A drag chain brings the cables to the robot's moving head, and its last bracket needs a seat on the head's rear cover.

Measure from the cover's flat rear face (y = 0, rearwards positive) and from the seat's height (z = 0). The cover has two M4 nuts, 24 apart, at z −18; x = 0 is midway between them. The bracket is 42 wide and sits with its middle at y 24.5. Two M4 screws hold it from above at x −11, y 17.5 and 31.5. The cover goes on 92 below the seat's height.

Chain and cables weigh on it with about 10 N, and it should survive a careless 100 N push on the bracket's middle. It moves with the head at 500 mm/s. We build 300 a year.

The bracket needs a level face and the cover offers an upright one, so a single bent angle is enough. It is laser-cut from DC01, tumbled and powder coated.

The careless push decides the thickness: 100 N at 24.5 mm is 2.45 N m. Across the 31 mm that the screw holes leave, 2 mm sheet sees 119 MPa, while the chain's own 10 N gives 12 MPa.

The level leg reaches to y 46, just past the bracket's edge at 45.5. The upright leg is 26 long, with two 4.5 mm holes at z −18, 8 mm from its lower edge.

The chain's screws come from above. Two M4 clinch nuts are pressed into the level leg, so nobody has to hold loose nuts below it.

CAD program (build123d, mm):

```python
"""Chain shelf."""

from build123d import *

SHEET = 1.5
BEND = 1.5
CLEAR = {3: 3.4, 4: 4.5, 5: 5.5, 6: 6.6, 8: 9}
CLINCH_HOLE = {3: 4.2, 4: 5.4}


def grid(us, vs):
    return [(u, v) for u in us for v in vs]


def pair(half, middle=0):
    return (middle - half, middle + half)


def moved(points, *origins):
    return [(u + a, v + b) for a, b in origins for u, v in points]


CHAIN_Y = 481
CHAIN_END = -230
CHAIN_HOLES = grid([-27], pair(7))
TOOL_X = -250
HEAD_D = 135
HEAD_Y = 250
BACK_Y = HEAD_Y + HEAD_D
HOOD_D = 70
SHELF_T = 2
SHELF_X = 4
SHELF_SCREWS = grid(pair(12), [-18])
CUT = Mode.SUBTRACT
DOWN = (Align.CENTER, Align.CENTER, Align.MAX)
FACING = {"+Z": Rot(), "-Z": Rot(180, 0, 0), "+X": Rot(0, 90, 0), "-X": Rot(0, -90, 0), "+Y": Rot(-90, 0, 0), "-Y": Rot(90, 0, 0)}
MIDDLE = [(0, 0)]


def on(face, level, points=MIDDLE):
    """Places on the face that looks that way, at that level; points give the other two coordinates in order."""
    k = "XYZ".index(face[1])
    return [Pos(*p[:k], level, *p[k:]) * FACING[face] for p in points]


def block(x, y, z, mode=Mode.ADD):
    with Locations((min(x), min(y), min(z))):
        Box(abs(x[1] - x[0]), abs(y[1] - y[0]), abs(z[1] - z[0]), align=Align.MIN, mode=mode)


def drill(places, d, depth):
    with Locations(*places):
        Cylinder(d / 2, depth, align=DOWN, mode=CUT)


def flange(corner, out, up, length, leg, wing=0, t=SHEET, r=BEND):
    """A right-angle bend and its leg. corner: the middle of the outer corner line; wing: how far the leg runs on to close a corner."""
    section = Plane(corner, x_dir=out, z_dir=Vector(out).cross(Vector(up)))
    with BuildSketch(section) as bend:
        with Locations((-r - t, r + t)):
            Circle(r + t)
            Circle(r, mode=CUT)
            Rectangle(r + t, r + t, align=(Align.MIN, Align.MAX), mode=Mode.INTERSECT)
    extrude(bend.sketch, length / 2, both=True)
    with BuildSketch(section) as flat:
        with Locations((-t, r + t)):
            Rectangle(t, leg - r - t, align=Align.MIN)
    extrude(flat.sketch, length / 2 + wing, both=True)


FRONT = (0, -1, 0)
BELOW = (0, 0, -1)
SHELF_Y = BACK_Y + HOOD_D + SHEET
SHELF_NUTS = moved(CHAIN_HOLES, (CHAIN_END - TOOL_X - SHELF_X, CHAIN_Y - SHELF_Y))

with BuildPart() as shelf:
    block(pair(20), (2 * SHELF_T, 46), (-SHELF_T, 0))
    flange((0, 0, 0), FRONT, BELOW, 40, 26, t=SHELF_T, r=SHELF_T)
    drill(on("-Y", 0, SHELF_SCREWS), CLEAR[4], SHELF_T)
    drill(on("+Z", 0, SHELF_NUTS), CLINCH_HOLE[4], SHELF_T)

result = shelf.part
```
